A toy's low-voltage plug drops into a round socket from above, and two opposed spring contacts must meet it. Design the contact; 40,000 a year.

Datum: the socket's axis at the lower end of its tower. The plug's metal strip has its outer face 3.8 mm from the axis, and it reaches down to 8 mm above the datum, with that face flat from 8.7 mm up. The contact is pushed up from below into a slot 5.12 mm wide and 2.8 mm high, with its plug-side face 5 mm from the axis and a rib 0.25 mm behind that. Above the slot runs a slit just under 3 mm wide, up to a deck at 13.5 mm. Below the datum are 3.5 mm of room for soldering on a thin wire.

Aim for a contact force near 1 N. The current is 0.7 A, 1.8 A at worst, and the plug goes in and out for years.

The contact is a spring first and a conductor second, which suits phosphor bronze. It is stamped and bent from 0.25 mm strip, the thickness that the slot leaves.

At the seat the leaf widens to 5.2 mm, so it is 0.08 mm tight in the slot and holds itself. A 3 mm tail with a 1 mm eye hangs below for the wire.

Above the seat the arm is 2.2 mm wide and runs free in the slit. It leans 10° toward the plug, and its crest lies on the strip 3.8 mm from the axis. Then it turns back by 35°, so the plug coming down meets a slope and not an edge. The tip ends just under the deck.

This is the shape with the plug in. The die bends it 5° further, about 0.6 mm at the crest. An 8 mm arm of this section gives 1.8 N/mm, so it presses with about 1 N.

CAD program (CadQuery, mm):

```python
"""Socket leaf. Solder tail, seat and spring arm along x; the arm rises toward the plug along z.

The origin lies in the back face at the tail's end: 3 mm below the brief's datum and 5.25 mm from the socket's axis.
"""

import math
import cadquery as cq

SEAT = 2.8  # length of the gripping seat, which has no draft
TAB_HOLE = 1
LEAF_T, LEAF_W, LEAF_R, LEAF_AT = 0.25, 2.2, 0.8, 5
LEAF_TAIL, LEAF_SEAT, LEAF_SEAT_W = 3, SEAT, 5.2
LEAF_ROOT = 1
LEAF_TIP = 1.9
LEAF_BENDS = (10, -35)
STRIP_AT = 3.8


def folded(thickness, radius, legs, bends):
    """The edge view of a bent strip. Its underside starts along +x; a positive bend turns it up."""

    def along(angle):
        return cq.Vector(math.cos(math.radians(angle)), math.sin(math.radians(angle)))

    def up(angle):
        return along(angle + 90)

    point, heading = cq.Vector(0, 0), 0.0
    sketch = cq.Sketch().segment(point, point + up(heading) * thickness)
    for leg, bend in zip(legs, [*bends, 0]):
        end = point + along(heading) * leg
        for t in (0, thickness):
            sketch = sketch.segment(point + up(heading) * t, end + up(heading) * t)
        point = end
        if bend:
            reach = radius + thickness if bend > 0 else -radius
            centre = point + up(heading) * reach
            for t in (0, thickness):
                sketch = sketch.arc(*(centre - up(heading + bend * f) * (reach - t) for f in (0, 0.5, 1)))
            heading += bend
            point = centre - up(heading) * reach
    return sketch.segment(point, point + up(heading) * thickness).assemble()


def leaf_legs():
    """Straight lengths of a socket leaf whose crest lies on the plug's strip."""
    first = math.radians(LEAF_BENDS[0])
    arm = (LEAF_AT - STRIP_AT - (2 * LEAF_R + LEAF_T) * (1 - math.cos(first))) / math.sin(first)
    return (LEAF_TAIL + LEAF_SEAT + LEAF_ROOT, arm, LEAF_TIP)


LEAF_EYE = LEAF_W / 2

seat = (
    cq.Workplane("XY")
    .center(LEAF_TAIL + LEAF_SEAT / 2, 0)
    .rect(LEAF_SEAT, LEAF_SEAT_W)
    .extrude(LEAF_T)
    .edges("|Z")
    .fillet(LEAF_T)
)

leaf = (
    cq.Workplane("XZ")
    .placeSketch(folded(LEAF_T, LEAF_R, leaf_legs(), LEAF_BENDS))
    .extrude(LEAF_W / 2, both=True)
    .union(seat)
    .copyWorkplane(cq.Workplane("XY", origin=(0, 0, LEAF_T)))
    .pushPoints([(LEAF_EYE, 0)])
    .hole(TAB_HOLE)
)

result = leaf
```
